Behind the battery of a crop-spraying drone, a power board lies in a bay of the flat rear deck and must stay dry in rain and spray; this cover closes it, 2,000 a year. With places given as mm out from the centreline/mm aft of the deck's front edge beside the battery, a closed ring of foam strip 0.8 mm proud of the deck has corners at 169.5/174, 169.5/247 and 120/261, and the deck takes screws from above at 163/23 and 46/325 and passes screws from below at 202/153 and 200/231. The cover should hide hinge pin heads 2 mm high at 246/185 and lock pin tips 5.5 mm high at 234/233, clear a lead 8 mm high near the centreline from 273 to 309 aft, and leave free the battery, which lifts straight out and reaches 127 out as far as 123 aft and 60 out as far as 166 aft, with a catch beside it out to 75.

One moulding has to seal a bay, hide four pins and leave the battery's way open, so the cover is a U around the battery. It is ASA, for sun and rain, with 2 mm walls.

A hollow ridge rises 28 mm above the deck, and a hump at the tail rises 45 mm, well over the lead. Inside, a narrow rib follows the foam ring and ends at deck level, so it squeezes the strip by the 0.8 mm that stands proud. Between the ridge's arms, 262 mm of the ring's front side lie outside the ridge. A flat 2 mm plate on the foam there would be 73 mm from the hump that carries it. The 2.5 mm wide strip pushes up with about 0.075 N/mm (30 kPa), enough to bend such a plate by 0.075 × 73³ / (3 × 2,200 × 0.667) = 6.6 mm, so it would lift, squeeze the foam by only about 0.1 mm and leave the bay unsealed. A bridge therefore joins the arms: its plate lies 25 mm above the deck, on a 2 mm wall that stands on the foam from arm to arm and joins the ribs inside them. Ridge and hump have no walls under the bridge: they would lean away from the room between them, so its core could not be drawn. Held only at the arms, and stiffened by 50 mm of the plate on top of it (together 7,000 mm⁴), the bridge's wall bends by 5 × 0.075 × 262⁴ / (384 × 2,200 × 7,000) = 0.3 mm at most, which leaves the foam squeezed by 0.5 mm, and it stays 7 mm clear of the battery.

Flat wings reach out over the pins. They are 8 mm high with a 2 mm roof, which leaves 0.5 mm over the lock pin tips. The wings are screwed from below into blind bosses, with pilots 6.6 mm deep, so their roofs have no holes for rain. The other four screws go in from above, through 7.5 mm wells with a 2 mm floor. All walls draw upward, so the mould needs no slides.

CAD program (FreeCAD, mm):

```python
"""Rear cover. Its hollow wings hide the heads of the rear hinge pins and the tips of the lock pins.

x runs out from the centreline and y aft; the deck's front edge beside the battery is at y = 77, and its top at z = 817.
"""

import math
import FreeCAD as App
import Part
from FreeCAD import Vector

Z_REAR_DECK = 817
COVER_WALL = 2
DRAFT = 1
RIB_DRAFT = 0.6
CORE_DRAFT = 3
CROSS_WALL_Y = 338
SPAR_Y = 251
COVER_FOOT = [(175, 75), (175, 336), (66, 390), (0, 390), (0, 330), (66, 330), (131, 299), (131, 75)]
COVER_CREST = [(165, 77), (165, 325), (66, 374), (0, 374), (0, 340), (66, 340), (140, 305), (140, 77)]
COVER_TOP, HUMP_TOP = 845, 862
WING, WING_TOP = [(160, 190), (177, 190), (256, 245), (251, 329), (160, 329)], 825
BRIDGE, BRIDGE_TOP = [(150, SPAR_Y - COVER_WALL / 2), (150, 310), (66, 350)], 842  # its front wall stands on the foam; its other sides end inside ridge and hump
WING_SCREWS = [(202, 230), (200, 308)]
WING_PILOT = 6.6
COVER_SCREWS = [(163, 100), (46, 402)]


def tan(angle):
    return math.tan(math.radians(angle))


def rect(x0, x1, y0, y1):
    return [(x0, y0), (x1, y0), (x1, y1), (x0, y1)]


def both_sides(half):
    """A right half and its mirror image, as one ring."""
    return [*half, *[(-x, y) for x, y in reversed(half) if x]]


def level(points, z):
    return [Vector(x, y, z) for x, y in points]


def area(points):
    return sum(a[0] * b[1] - a[1] * b[0] for a, b in zip(points, [*points[1:], points[0]])) / 2


def inset(points, by):
    """The polygon with every side moved inward."""
    by, moved = math.copysign(1, area(points)) * by, []
    corners = level(points, 0)
    for k, b in enumerate(corners):
        a, c = corners[k - 1], corners[(k + 1) % len(corners)]
        m, n = [Vector(-way.y, way.x, 0).normalize() for way in (b - a, c - b)]
        corner = b + (m + n) * (by / (1 + m.dot(n)))
        moved.append((corner.x, corner.y))
    return moved


def faceted(low, high):
    """A solid of flat facets through rings of corners; a twisted facet creases outward along a diagonal."""
    middle = sum([*low, *high], Vector()) * (1 / (len(low) + len(high)))
    facets = [low, high]
    facets += [[low[k - 1], low[k], high[k], high[k - 1]] for k in range(len(low))]
    faces = []
    for facet in facets:
        parts = [facet]
        if len(facet) == 4:
            a, b, c, d = facet
            normal = (b - a).cross(c - a).normalize()
            twist = normal.dot(d - a)
            if abs(twist) > 1e-7:
                parts = [[a, b, c], [a, c, d]] if twist * normal.dot(middle - a) > 0 else [[a, b, d], [b, c, d]]
        faces += [Part.Face(Part.makePolygon([*part, part[0]])) for part in parts]
    return Part.Solid(Part.Shell(faces))


def drafted(points, z0, z1, draft=DRAFT):
    """A prism that has the outline at z0 and narrows toward z1; a negative draft widens it."""
    return faceted(level(points, z0), level(inset(points, abs(z1 - z0) * tan(draft)), z1))


def post(x, y, z0, z1, d, draft=0):
    """A cylinder, or a cone that narrows from d at its start."""
    start, height = Vector(x, y, z0), z1 - z0
    if draft:
        return Part.makeCone(d / 2, d / 2 - height * tan(draft), height, start)
    return Part.makeCylinder(d / 2, height, start)


def pair(*solids):
    return [*solids, *[solid.mirror(Vector(0, 0, 0), Vector(1, 0, 0)) for solid in solids]]


POWER_BAY = [(169.5, SPAR_Y), (169.5, 324), (120, CROSS_WALL_Y)]


def bay_band(half, z0, z1, draft=0, sides=0):
    """A wall along the rim of the power bay; sides widens its two short ends outward."""
    outer = [(x + sides * (k < 2), y) for k, (x, y) in enumerate(POWER_BAY)]
    return drafted(inset(both_sides(outer), -half), z0, z1, -draft).cut(drafted(inset(both_sides(POWER_BAY), half), z0, z1, draft))


def cover_swell(wall=0):
    """The U-shaped ridge, the bridge between its arms, the hump and the wings of the rear cover, or the room under them."""
    def ring(half):
        return [*half[:3], *[(-x, y) for x, y in (*half[2::-1], *half[:4:-1])], *half[5:]]

    low = Z_REAR_DECK - 0.01 * wall
    ridge = faceted(level(inset(ring(COVER_FOOT), wall), low), level(inset(ring(COVER_CREST), 0.7 * wall), COVER_TOP - wall))
    foot, top = both_sides([(74, 324), (74, 384), (61, 416)]), both_sides([(66, 329), (66, 376), (59.5, 392)])
    hump = faceted(level(inset(foot, wall), low), level(inset(top, 0.7 * wall), HUMP_TOP - wall))
    recess = drafted(inset(rect(-32, 32, 396, 430), -wall), 832 - wall, HUMP_TOP + 1, -6)
    bridge = drafted(inset(both_sides(BRIDGE), wall), low, BRIDGE_TOP - wall)
    wings = pair(drafted(inset(WING, wall), low, WING_TOP - wall, CORE_DRAFT))
    return ridge.fuse([hump.cut(recess), bridge, *wings]).removeSplitter()


deck = both_sides([(80, 243), (80, 204), (135, 204), (135, SPAR_Y)])  # ahead of the bridge
bosses = [*[post(*at, Z_REAR_DECK - 1, 870, 11.5, -DRAFT) for at in COVER_SCREWS], *[post(*at, Z_REAR_DECK - 1, WING_TOP, 6.5, -DRAFT) for at in WING_SCREWS]]

cover = cover_swell().fuse(drafted(deck, Z_REAR_DECK, Z_REAR_DECK + COVER_WALL)).removeSplitter()
room = cover_swell(COVER_WALL).cut([bay_band(0.8, Z_REAR_DECK - 1, 870, RIB_DRAFT, 1.5), *pair(*bosses)])
cover = cover.cut(room.Solids)
cover = cover.cut([post(x, y, Z_REAR_DECK + COVER_WALL, 870, 7.5, -DRAFT) for x, y in both_sides(COVER_SCREWS)])
cover = cover.cut([post(x, y, Z_REAR_DECK, Z_REAR_DECK + COVER_WALL, 3.3) for x, y in both_sides(COVER_SCREWS)])
cover = cover.cut([post(x, y, Z_REAR_DECK, Z_REAR_DECK + WING_PILOT, 2.3) for x, y in both_sides(WING_SCREWS)])

result = cover.removeSplitter()
Part.show(result)
```
